We need 240 pins a year for the hinges of a satellite's folding panels. Each pin joins two aluminium leaves whose interleaved knuckles end at -6.1 and +6.1 mm, measured from the hinge's middle. The knuckles have 1.3 mm holes. A torsion spring sits round the pin in the middle; wound up, its bore shrinks to 1.9 mm.

The hinge turns through up to 180° some dozens of times on the ground and then once in orbit, cold and in vacuum, driven by only a few N mm. It must never bind, so nothing may squeeze the knuckles together. The launch load is 9 N across the pin. Thrust along the pin's axis passes from knuckle to knuckle and not through the pin. A panel has to be exchangeable without damage to its leaves.

Free turning matters more than strength here: 9 N over a 1.2 mm section is 8 MPa of shear. A riveted or pressed pin could clamp the knuckles and would not come out again, so this one floats between two E-clips.

It is turned from 303 stainless, which cuts cleanly at this diameter. Ordinary grease evaporates in vacuum, so the pin gets a PTFE dry film of about 15 µm. That brings 1.2 mm to 1.23 and leaves 0.07 mm of play in the holes.

The grooves, 0.8 mm in diameter, begin at ±6.15 mm, so the clips stand 0.05 mm off the knuckles. They are 0.5 mm wide for a 0.2 mm clip; the slack only lets the pin drift a little. Beyond each groove 0.65 mm of pin, 0.5 of it at full diameter, holds the clip, which makes the pin 14.6 mm long. Chamfers of 0.15 mm lead it through the knuckles.

The model, in CadQuery:

```python
"""Hinge pin."""

import cadquery as cq

PIN_D = 1.2
PIN_L = 14.6
PIN_CHAMFER = 0.15
CLIP_BORE = 0.8
CLIP_Y = 6.15
CLIP_GROOVE = 0.5  # the narrowest blade; the standard has 0.24

pin = (
    cq.Workplane("XY")
    .circle(PIN_D / 2)
    .extrude(PIN_L / 2, both=True)
    .faces("<Z or >Z")
    .edges()
    .chamfer(PIN_CHAMFER)
)

groove = (
    cq.Workplane("XY")
    .workplane(offset=CLIP_Y)
    .circle(PIN_D)
    .circle(CLIP_BORE / 2)
    .extrude(CLIP_GROOVE)
)

result = pin.cut(groove).cut(groove.mirror("XY"))
```
